A hinged brass tongue in an outdoor clamp must be pressed toward the middle of the jaw. Design the spring behind it.
- Datum: an M5 screw through a flat, upright seat, where the spring is clamped. x runs from the seat toward the tongue, z upward.
- The screw's flange nut, 11.8 mm across, lies on the spring, on the tongue's side; the screw ends at x = 6.5.
- The tongue is 20 mm wide and pivots at (5, −47). At rest the spring touches its back at (18.7, 22).
- The tongue swings 9.7° toward the seat, which moves that contact by about 12 mm.
- Force there: about 25 N at 1° of opening, and no more than 55 N at the end.
- A fixed plate, 5 mm thick, stands in the middle plane from z = 14 upward.
- A flexible conductor fills the space below z = −29.
- Rain; no adjustment at assembly; 30,000 a year.

A flat strip folded into a V fits between seat and tongue and needs no guide. It is spring steel, 20 × 0.8 mm, made on a multi-slide, then hardened to 48 HRC, plated and baked.

One leg lies on the seat with a 5.3 mm hole for the screw. The fold is as low as the space allows, which gives the long finger a lever of about 49 mm. Its inside radius is 3.2 mm, four thicknesses, so the strip does not crack in bending. Free, the fold stands 13° more open than fitted, and that sets the preload without adjustment.

At about 48 N on the toe, the fold bears 48 × 49/(20 × 0.8²/6) = 1,100 MPa, against a yield of 1,400.

The toe is bent back so that a round face slides on the tongue. A slot 6.5 mm wide and 16 mm long lets it straddle the fixed plate.

CAD program (OpenSCAD, mm):

```openscad
// Spring, drawn as fitted; it is made with a FOLD of 142, 13 degrees more open.
// The brief's datum, the screw's axis at the seat, lies at x = -23.7, z = -11.

$fn = 96;

THROAT_R = 24.5;
HOOK_DEPTH = 20;
SCREW_AT = 11;  // below the origin
SCREW_HOLE = 5.3;
SHUNT_SEAT = 0.5;
TONGUE_T = 2;
FORK_W = 6.5;
FORK_R = 1;
SPRING_T = 0.8;
SPRING_W = HOOK_DEPTH;
SPRING_R = 3.2;
SPRING_TOP = 3;
SPRING_LEG = 32;
SPRING_FORK_L = 16;
FOLD = 155;
SPRING_ARM = 2;
KNEE = 12.4;
SPRING_FINGER = 45.3;
TOE = 25;
SPRING_TOE = 2;
SHUNT_T = 1.3;
SHUNT_START = [SHUNT_T / 2 - THROAT_R - SHUNT_SEAT, -SPRING_TOP];
SPRING_START = SHUNT_START + [(SHUNT_T + SPRING_T) / 2, 0];
BEND_R = SPRING_R + SPRING_T / 2;

// A number is a straight length, a pair is a bend's radius and angle.
SPRING_PATH = [SPRING_LEG, [BEND_R, FOLD], SPRING_ARM, [BEND_R, KNEE],
               SPRING_FINGER, [BEND_R, TOE], SPRING_TOE];

function left(heading) = [-sin(heading), cos(heading)];

// The point and heading at a fraction t of a move.
function along(pose, move, t = 1) =
    let (p = pose[0], h = pose[1])
    is_list(move)
        ? let (turned = h + t * move[1])
          [p + move[0] * (left(h) - left(turned)), turned]
        : [p + t * move * [cos(h), sin(h)], h];

// The points and headings of a bent strip's centreline, end to end.
function strip_line(pose, path, i = 0) =
    i == len(path) ? [pose] :
    let (move = path[i],
         steps = is_list(move) ? ceil(move[1] * $fn / 360) : 1)
    concat([for (k = [0 : steps - 1]) along(pose, move, k / steps)],
           strip_line(along(pose, move), path, i + 1));

SPRING_LINE = strip_line([SPRING_START, -90], SPRING_PATH);
FINGER_LINE = strip_line([SPRING_START, -90], [for (i = [0 : 4]) SPRING_PATH[i]]);

// The slot in a strip's end.
module fork(end, heading, length) {
    translate([end[0], 0, end[1]])
        rotate([0, -heading, 0])
            linear_extrude(height = 4 * TONGUE_T, center = true)
                offset(r = FORK_R)
                    square([2 * (length - FORK_R), FORK_W - 2 * FORK_R], center = true);
}

module screwed_strip(line, thickness, width) {
    last = len(line) - 1;
    difference() {
        rotate([90, 0, 0])
            linear_extrude(height = width, center = true)
                polygon(concat(
                    [for (pose = line) pose[0] + thickness / 2 * left(pose[1])],
                    [for (i = [last : -1 : 0]) line[i][0] - thickness / 2 * left(line[i][1])]));
        translate([line[0][0][0], 0, -SCREW_AT])
            rotate([0, 90, 0])
                cylinder(d = SCREW_HOLE, h = 2 * thickness, center = true);
    }
}

module spring() {
    finger_end = FINGER_LINE[len(FINGER_LINE) - 1];
    toe_length = BEND_R * TOE * PI / 180;
    difference() {
        screwed_strip(SPRING_LINE, SPRING_T, SPRING_W);
        fork(finger_end[0], finger_end[1], SPRING_FORK_L - SPRING_TOE - toe_length);
    }
}

spring();
```
